In a robot's bin-picking tool, this piece slides up 22 mm inside a cage when the gripper hits something, and carries the square tube that holds the gripper. Zero is the top of the cage's lower plate, up is toward the robot. Two 12 mm guide rods stand at ±37 mm; four ball bushes, 21 × 30 mm and good for 410 N each, run on them. Between the rods hangs a 47 mm square air cylinder, its screw heads ending at 36 mm; its piston rod ends at 13.6 mm with an M8 thread and must take no side load. Cage posts, which begin 28 mm to either side of the middle, leave 34 mm across the rods' plane, and the roof is at 135 mm. The tube, 50 mm square with 3 mm walls, starts at zero and goes down through the lower plate. The gripper and its load, held level, make about 22 N m. 1,200 a year.

Side loads want the bushes far apart, but the cylinder is in the way, so two lugs straddle it. They are 112 mm tall: 22 mm up, they stop 1 mm short of the roof. The bushes sit at the lugs' ends, 82 mm between centres. Then 22 N m puts about 135 N on each, a third of its rating, which leaves room for acceleration.

The lugs are 32 mm thick, 1 mm clear of the posts on each side, and the slot between them is 49 mm for the 47 mm cylinder. That leaves only 2 mm of wall beside each bush, so the bushes are bonded, not pressed.

Below zero a 43.4 mm square spigot enters the tube 26 mm deep, for epoxy and two 6 mm pins. The tube butts on the shoulder.

The piston rod's screw passes an 11 mm hole on a 10 mm sleeve, so the head floats 0.5 mm sideways and the guide rods take the side load. It is milled from one sawn block of 6061, which keeps bushes and spigot in line.

The part in OpenSCAD (millimetres):

```openscad
/* Extension head. Z runs down from the robot's flange, away from the robot; the top of the cage's lower plate, the brief's zero, is at z = 318. */

$fn = 96;
eps = 0.01;

COUNTERBORE = 15;  // for the M8 rod bolt
CAGE_ROOF = 183;
CAGE_FLOOR = 318;
CAGE_END = 344;
ROD_END = 306;
GIVE = 22;
EXTENSION = 50;
EXTENSION_WALL = 3;
EXTENSION_PIN = 333;
// the head floats on a sleeve, so that the guide rods take side loads and the rod none
ROD_SLEEVE = 14;
ROD_FLOAT = 0.2;
GUIDE_RODS = 74;
// two ball bushes on each rod, at the ends of the head's lugs
BALL_BUSH = [21, 30];
LUG_TOP = CAGE_ROOF + GIVE + 1;
LUG_HALF = 16;
SPIGOT = EXTENSION / 2 - EXTENSION_WALL - 0.3;  // room for what the tube strays; epoxy fills it

HEAD_WIDTH = 99;
WINDOW_WIDTH = 49;
WINDOW_CORNER = 8.5;
BOSS_WIDTH = 54;
SPIGOT_CORNER = 29;  // from the axis to the flats on the spigot's corners
ROD_SEAT = ROD_END + ROD_SLEEVE - ROD_FLOAT;

// The two lugs and the plate that joins them.
module lugs() {
    rotate([90, 0, 0])
        linear_extrude(2 * LUG_HALF, center = true)
            difference() {
                translate([-HEAD_WIDTH / 2, LUG_TOP])
                    square([HEAD_WIDTH, CAGE_FLOOR - LUG_TOP]);
                offset(r = WINDOW_CORNER) offset(delta = -WINDOW_CORNER)
                    translate([-WINDOW_WIDTH / 2, LUG_TOP - 12])
                        square([WINDOW_WIDTH, ROD_END - LUG_TOP + 12]);
            }
}

// The shoulder that the extension sits on.
module boss() {
    translate([-BOSS_WIDTH / 2, -EXTENSION / 2, ROD_END])
        cube([BOSS_WIDTH, EXTENSION, CAGE_FLOOR - ROD_END]);
}

// A square spigot for the extension, with its corners cut.
module spigot() {
    translate([0, 0, CAGE_FLOOR - 1])
        linear_extrude(CAGE_END - CAGE_FLOOR + 1)
            intersection() {
                square(2 * SPIGOT, center = true);
                rotate(45) square(2 * SPIGOT_CORNER, center = true);
            }
}

module guide_rod_bore() {
    translate([0, 0, LUG_TOP - 1])
        cylinder(d = BALL_BUSH[0], h = BALL_BUSH[1] + 1);
    translate([0, 0, CAGE_FLOOR - BALL_BUSH[1]])
        cylinder(d = BALL_BUSH[0], h = BALL_BUSH[1] + 1);
    translate([0, 0, LUG_TOP + 1])
        cylinder(d = 14, h = CAGE_FLOOR - LUG_TOP - 2);
}

module rod_bolt_bore() {
    translate([0, 0, ROD_SEAT])
        cylinder(d = COUNTERBORE, h = CAGE_END - ROD_SEAT + 1);
    translate([0, 0, ROD_END - 1])
        cylinder(d = 11, h = ROD_SEAT - ROD_END + 1 + eps);
}

module extension_head() {
    difference() {
        union() {
            lugs();
            boss();
            spigot();
        }
        for (x = [-14, 14])
            translate([x, 0, EXTENSION_PIN])
                rotate([90, 0, 0])
                    cylinder(d = 6, h = 2 * SPIGOT + 2, center = true);
        for (s = [1, -1])
            translate([s * GUIDE_RODS / 2, 0, 0])
                guide_rod_bore();
        rod_bolt_bore();
    }
}

extension_head();
```
